Needed: the jet that blows dross off a soldering tip, 300 a year.

It screws into a small block, whose outlet face is the datum. The M5 thread goes right through the block, 14 mm, and a flow-control elbow takes up 4 mm of it from the far side. At the outlet the hole is opened to 5.5 mm for a depth of 1.3 mm. The air passage in the elbow is 2.2 mm; pressure is 3 to 6 bar.

The jet points 20 degrees below horizontal. The iron's tip stops about 35 mm ahead of the outlet face, and the nearer the mouth comes to it, the better. But a tray is lifted out vertically, with its front face 17.4 mm ahead of the outlet face, measured horizontally on the jet's axis, and it must pass. Hot solder dust and flux are about.

How far the nozzle may reach is set by the tray. At 16 mm long and tilted 20 degrees, it extends 15.7 mm horizontally, edge included, which leaves about 1.7 mm for the tray to pass.

The M5 stud is 9 mm long, so 1 mm stays free between it and the elbow. Its thread stops 1.2 mm short of the collar, inside the block's opened mouth, and the 7 mm collar seats flat. A nozzle that is round all over gives a spanner no hold, so it can't be tightened firmly, or freed once flux has stuck it. The collar therefore has two milled flats, 6 mm across and 3.6 mm wide, about as wide as those of a 6 mm hexagon. They start 2 mm ahead of the seat, which leaves the seat a full ring and keeps the spanner off the block.

One straight 2.2 mm bore matches the elbow's passage; only in the free 1 mm between them does the way widen to the block's thread. Outside, 6 mm of collar is followed by a cone down to 3.6 mm, leaving a 0.7 mm wall at the mouth and keeping bulk away from the iron.

Brass C360 is quick to turn and drill; nickel plating protects it from flux. It is turned from bar and drilled from both ends, and then the flats are milled.

CAD program (OpenSCAD, mm):

```openscad
// Air nozzle.

$fn = 96;

NOZZLE_STUD = 9;
// across the flats, and their start ahead of the seat
FLATS = 6;
FLATS_FROM = 2;

// Revolves a half section (radius, z) about z.
module turned(corners) {
    rotate_extrude() polygon(corners);
}

difference() {
    turned([
        [1.1, -NOZZLE_STUD], [2.1, -NOZZLE_STUD], [2.5, 0.4 - NOZZLE_STUD], [2.5, 0],
        [3.5, 0], [3.5, 6], [1.8, 16], [1.1, 16]
    ]);
    for (side = [-1, 1])  // flats for a spanner
        translate([0, side * (FLATS / 2 + 1), FLATS_FROM + 7])
            cube([8, 2, 14], center = true);
}
```
